Needed: the shaft that carries an 80 mm chuck on a laser marker and links it to a stepper motor. Positions count along the axis from the head's pivot, positive toward the chuck.

- Bearing inner rings, 17 bore: 1.05 to 11.05 and 24.45 to 34.45, with a loose ring between them. The front bearing is pressed on, the rear one slides.
- An M17 × 1 locknut, 5 mm thick, clamps the rings from behind.
- Coupling: bore 10, first hub 8.5 long, front end at −4.5. The motor's shaft ends at −14.
- Chuck flange: bore 17, seated at 37.5, where its recess is 24 across. It is driven by a 5 × 5 × 16 key centred at 48 and drawn on by an M8 × 16 screw, whose washer bears on the flange at 61.
- Loads: 40 N m of bending when the chuck is tightened; 2.3 N m of drive torque.
- Run-out at the jaws: 0.15 in all, of which the chuck takes 0.08.
- 600 a year.

Bending decides the section. At the nose the keyway and the M8 hole leave about 350 mm³ of section modulus, so 40 N m gives 115 MPa. C45 carries that without heat treatment. The shaft is turned from bar, and its seats are ground in one holding, between centres, so that chuck and bearings share an axis. With plain ends it couldn't be held that way, so the tail's end has a centre hole, 2.5 mm with a 60° mouth 5.3 across, and the M8 hole has a 60° mouth 10 across.

A 22 mm collar, 3 mm thick, separates the two clamped stacks. The locknut pulls the bearings against its back, and the end screw pulls the flange against its front.

The front bearing seat is 17.01, for a press fit. The rear one is 16.99, so that the locknut can move that ring. The nose is 16.98 and ends at 60.5, half a millimetre short of the washer, so the screw clamps the flange and not the shaft end. At the rear the thread ends in a shoulder at −4.5, against which the coupling stops. The 9.98 tail ends at −12, 2 mm short of the motor's shaft.

The model, in FreeCAD:

```python
"""Spindle."""

import FreeCAD as App
import Part
from FreeCAD import Vector

EDGE = 0.5  # chamfer of outside edges, and lead-in of bores and shaft ends
PITCH = {3: 0.5, 4: 0.7, 5: 0.8, 6: 1, 8: 1.25}  # ISO coarse threads
BEARING_BORE = 17
BEARING_W = 10
BEARINGS_AT = (24.5, 1)  # their back faces; they stand back to back, with two circlips between the outer rings
SEAT_FIT = 0.01  # the shaft is so much over under the front bearing (m5), and under in the rear one (h6)
PRELOAD = 0.1  # the spacer is so much shorter than the outer rings are apart; picked in steps of 0.02, it leaves no play and about 100 N
ABUTMENT_D = 22  # collar and inner spacer
COLLAR_END = 37.5
NUT_THREAD_END = -4.5  # the coupling stops on this shoulder
RELIEF_D, RELIEF_W = 15.4, 2
TAIL_D = 10  # for the coupling
TAIL_END = -12  # 2 short of the motor's shaft
LOCATING = 0.02  # play of a hub's seat, taken off the shaft
KEY_W = 5
KEY_L = 16
KEY_SHAFT_DEPTH = 3
KEY_AT = 48
END_THREAD = 15
END_MOUTH = 10  # the M8 hole's 60 degree mouth, for grinding between centres
CENTRE_D = 2.5  # centre hole in the tail
CENTRE_DEPTH = 5.5
CENTRE_MOUTH = 5.3
WASHER_T = 4
FLANGE_BACK = 52
FLANGE_T = 13
FRONT_AT, REAR_AT = BEARINGS_AT
INNER_RINGS_AT = (FRONT_AT - PRELOAD / 2, REAR_AT + PRELOAD / 2)
COLLAR_AT = INNER_RINGS_AT[0] + BEARING_W
RELIEF = (REAR_AT - RELIEF_W / 2, REAR_AT + RELIEF_W / 2)
CHUCK_BACK = FLANGE_BACK + FLANGE_T
NOSE_END = CHUCK_BACK - WASHER_T - EDGE
UP = Vector(0, 0, 1)
DOWN = Vector(0, 0, -1)


def drill_depth(size, thread):
    """A blind tapped hole is drilled three pitches past its thread."""
    return thread + 3 * PITCH[size]


def hole(d, depth, at, way):
    """A plain hole that goes way from height at."""
    return Part.makeCylinder(d / 2, depth, Vector(0, 0, at), way)


def tapped_hole(size, thread, at, way):
    return [hole(size, thread, at, way),
            hole(size - PITCH[size], drill_depth(size, thread), at, way)]


def centre(across, at, way):
    """A 60 degree mouth for a grinder's centre, on a hole at height at."""
    return Part.makeCone(across / 2, 0, across / 2 * 3 ** 0.5, Vector(0, 0, at), way)


def section(points):
    """Half a turned section from (radius, height) corners."""
    corners = [Vector(r, 0, z) for r, z in points]
    return Part.Face(Part.makePolygon(corners + corners[:1]))


def step_up(radius, at, way):
    """The two corners of a chamfered shaft end or shoulder whose metal lies toward way."""
    return [(radius - EDGE, at), (radius, at + way * EDGE)][::way]


def spindle_profile():
    """(radius, z) from the tail to the nose; z = 0 is the pivot."""
    tail, thread, rear, front = (TAIL_D - LOCATING) / 2, BEARING_BORE / 2, (BEARING_BORE - SEAT_FIT) / 2, (BEARING_BORE + SEAT_FIT) / 2
    collar, nose = ABUTMENT_D / 2, (BEARING_BORE - LOCATING) / 2
    return [*step_up(tail, TAIL_END, 1), (tail, NUT_THREAD_END), *step_up(thread, NUT_THREAD_END, 1), (thread, RELIEF[0]),
            *[(RELIEF_D / 2, z) for z in RELIEF], *step_up(rear, RELIEF[1], 1), (rear, FRONT_AT - EDGE), (front, FRONT_AT), (front, COLLAR_AT),
            *step_up(collar, COLLAR_AT, 1), *step_up(collar, COLLAR_END, -1), (nose, COLLAR_END), *step_up(nose, NOSE_END, -1)]


def keyway():
    """A round-ended slot along z, from its floor outward along x."""
    x = BEARING_BORE / 2 - KEY_SHAFT_DEPTH
    r = KEY_W / 2
    low, high = KEY_AT - KEY_L / 2, KEY_AT + KEY_L / 2
    a, b = Vector(x, r, low + r), Vector(x, r, high - r)
    c, d = Vector(x, -r, high - r), Vector(x, -r, low + r)
    outline = Part.Wire([
        Part.LineSegment(a, b).toShape(),
        Part.Arc(b, Vector(x, 0, high), c).toShape(),
        Part.LineSegment(c, d).toShape(),
        Part.Arc(d, Vector(x, 0, low), a).toShape(),
    ])
    return Part.Face(outline).extrude(Vector(KEY_W, 0, 0))


spindle = section([(0, TAIL_END), *spindle_profile(), (0, NOSE_END)]).revolve(Vector(0, 0, 0), UP, 360)
for tool in [
    *tapped_hole(8, END_THREAD, NOSE_END, DOWN),
    centre(END_MOUTH, NOSE_END, DOWN),
    hole(CENTRE_D, CENTRE_DEPTH, TAIL_END, UP),
    centre(CENTRE_MOUTH, TAIL_END, UP),
    keyway(),
]:
    spindle = spindle.cut(tool)

result = spindle
Part.show(result)
```
